In a walking toy the two legs must swing in opposite directions. We want one part in the pelvis that couples them.

Datum: a vertical pivot axis, at the height of the legs' slots. A fixed post above has an 8.1 mm bore, open downward, its mouth 1.7 mm above the datum and more than 15 mm deep. Each leg offers a slot 10.1 mm wide fore and aft and 5.8 mm high, in a wall 28.3 to 32.5 mm from the axis. The legs swing ±10° about a crosswise axis 26.5 mm higher, so the slots travel 4.6 mm each way and tilt.

On the way out, the part passes openings 17.5 mm from the axis. They are 3.4 mm high and leave 11 mm fore and aft of it.

A 70 N push on a foot, 165 mm below the hip in effect, puts 70 × 165 / 26.5 = 436 N on one end. It runs without upkeep; 50,000 a year.

With 436 N at 30 mm and only 3.4 mm of height, strength has to come from width. The rocker is a lozenge 3 mm thick, 24 mm wide near the hub and 14 mm wide 20 mm out. There the stress is 436 × 10 / (3 × 14² / 6) = 44.5 MPa, and it stays near that along most of the arm. Acetal bears it and slides without upkeep.

Each end is a slice of a 10 mm ball. It keeps the same 0.1 mm of play in the 10.1 mm slot while the leg tilts one way and the rocker turns another.

An 8 mm pivot rises 14 mm above the arms into the post. It is full size for its lower part and slightly slimmer above, so it enters easily. A 3.2 mm core hollows it, to avoid a thick lump that would shrink. Moulding parts it through the balls.

The model, in CadQuery:

```python
"""Rocker. A lozenge with a slice of a ball at each end, and a hollow pivot that stands in the fixed post above."""

import math
import cadquery as cq

WALL = 2.0
RIB_DRAFT = math.tan(math.radians(0.6))  # ribs, bosses and bores
LAND = 5  # the part of a through bore that has no draft
ROCKER_ARM = 30
ROCKER_THICK = 3
ROCKER_BALL = 10
ROCKER_PIVOT = (8, 14)

ROCKER = [(5, 12), (20, 7), (27.5, 4.3), (ROCKER_ARM, 4)]  # a quarter of its outline

r, top = ROCKER_PIVOT[0] / 2, ROCKER_THICK / 2 + ROCKER_PIVOT[1]
right = ROCKER + [(x, -y) for x, y in reversed(ROCKER)]
outline = right + [(-x, -y) for x, y in right]

balls = cq.Workplane("XY").pushPoints([(ROCKER_ARM, 0), (-ROCKER_ARM, 0)]).sphere(ROCKER_BALL / 2)
slab = cq.Workplane("XY").box(4 * ROCKER_ARM, 4 * ROCKER_ARM, ROCKER_THICK)

pivot = (
    cq.Workplane("XZ")
    .polyline([(0, 0), (r, 0), (r, LAND), (r - 0.1, top - 0.5), (r - 0.6, top), (0, top)])
    .close()
    .revolve(360, (0, 0, 0), (0, 1, 0))
)

# The bore widens toward its mouth in the underside
bore_end, bore_mouth = top - WALL, -ROCKER_THICK
bore = (
    cq.Workplane("XZ")
    .polyline([
        (0, bore_mouth),
        (3.2 / 2 + RIB_DRAFT * (bore_end - bore_mouth), bore_mouth),
        (3.2 / 2, bore_end),
        (0, bore_end),
    ])
    .close()
    .revolve(360, (0, 0, 0), (0, 1, 0))
)

result = (
    cq.Workplane("XY")
    .polyline(outline)
    .close()
    .extrude(ROCKER_THICK / 2, both=True)
    .union(balls)
    .intersect(slab)
    .union(pivot)
    .cut(bore)
)
```
